- Holds an upright 18.5-inch touch monitor of 2.7 kg to two posts inside a robot's body.
- Datum: middle of the monitor's back; x across, y up along the back, z toward the viewer.
- Monitor: four M4 threads, 100 x 100 (VESA 100); picture 230 x 410.
- Posts: 222 apart over the rims of their M5 threaded inserts, one on each side. Insert centres at y -27.3, z -93.7 and at y 46, z -77.7.
- The monitor leans back 12° against the posts.
- Its face must be set against a 3 mm foam gasket in a 2 mm gap, with build errors of a few millimetres taken up.
- Visitors press on the glass, with up to 70 N.
- Indoors; 20 a year.

Monitor and posts aren't parallel, and the bracket can take up the 12° without an angled bend. A plain channel lies flat on the monitor's back, and its side legs carry the screw holes at two different depths.

It is laser-cut from 2.28 mm 5052 aluminium, which folds well, with two square bends. The inside width of 222 fits over the insert rims. The legs are 110 deep, so about 10 mm of metal remains behind the deepest slot, and the 140 height takes in both the VESA pattern and the inserts.

The M5 holes are slots with 6 mm of travel toward the viewer. The fitter pushes the monitor forward until the foam is pressed by 1 mm, then tightens. A 70 N press at a lower corner of the picture puts up to 70 x 251/73 = 240 N on one of the four screws, which the clamped joint has to hold by friction. A 76 mm hole opens the middle.

The part in CadQuery (millimetres):

```python
"""Screen bracket."""

import cadquery as cq

SHEET = 2.28
TUBE = 20
CLEAR = {3: 3.4, 4: 4.5, 5: 5.5, 6: 6.6, 8: 9}
NUT_M5_RIM = 1  # what is screwed on stands on its rim
BODY_TOP = 977
PROFILE = [(-257, 304), (-161, 745), (-143, 776), (-174, 838), (-130, BODY_TOP), (138, BODY_TOP), (212, 800), (205, 620), (268, 304)]
WINDOW_S = 231
SCREEN = (256, 432, 28)
SCREEN_DEPTH = 10
VESA = 100
POST_X = 100
POST_Y = 85
SCREEN_BRACKET_H, SCREEN_BRACKET_REACH, SCREEN_SCREW_ZS = 140, 110, (475, 550)
POST_SIDE, SCREEN_SETTING = POST_X + TUBE / 2 + NUT_M5_RIM, 6


def flange(corners, along=0, out=0):
    """A frame on the first flat of a profile in the YZ plane: x across, y along the flat, z out of it."""
    a, b = (cq.Vector(0, y, z) for y, z in corners[:2])
    way = (b - a).normalized()
    normal = cq.Vector(1, 0, 0).cross(way)
    return cq.Plane(a + way * along + normal * out, cq.Vector(1, 0, 0), normal)


SCREEN_BACK = flange(PROFILE, WINDOW_S, -SCREEN_DEPTH - SCREEN[2])

inside = (
    cq.Workplane("XY", origin=(0, 0, -SCREEN_BRACKET_REACH))
    .box(2 * POST_SIDE, SCREEN_BRACKET_H, SCREEN_BRACKET_REACH - SHEET, centered=(True, True, False))
    .edges("|Y and >Z")
    .fillet(SHEET)
)
bracket = (
    cq.Workplane("XY", origin=(0, 0, -SCREEN_BRACKET_REACH))
    .box(2 * (POST_SIDE + SHEET), SCREEN_BRACKET_H, SCREEN_BRACKET_REACH, centered=(True, True, False))
    .edges("|Y and >Z")
    .fillet(2 * SHEET)
    .cut(inside)
)
bracket = (
    bracket.faces(">Z").workplane(origin=(0, 0, 0))
    .rarray(VESA, VESA, 2, 2)
    .hole(CLEAR[4], SHEET)
    .faces(">Z").workplane(origin=(0, 0, 0))
    .hole(2 * 38, SHEET)
)

spots = [SCREEN_BACK.toLocalCoords(cq.Vector(0, -POST_Y, z)) for z in SCREEN_SCREW_ZS]
slots = (  # the slots set the screen against its gasket
    cq.Workplane("YZ")
    .pushPoints([(p.y, p.z) for p in spots])
    .slot2D(SCREEN_SETTING + CLEAR[5], CLEAR[5], 90)
    .extrude(2 * POST_X, both=True)
)

result = bracket.cut(slots)
```
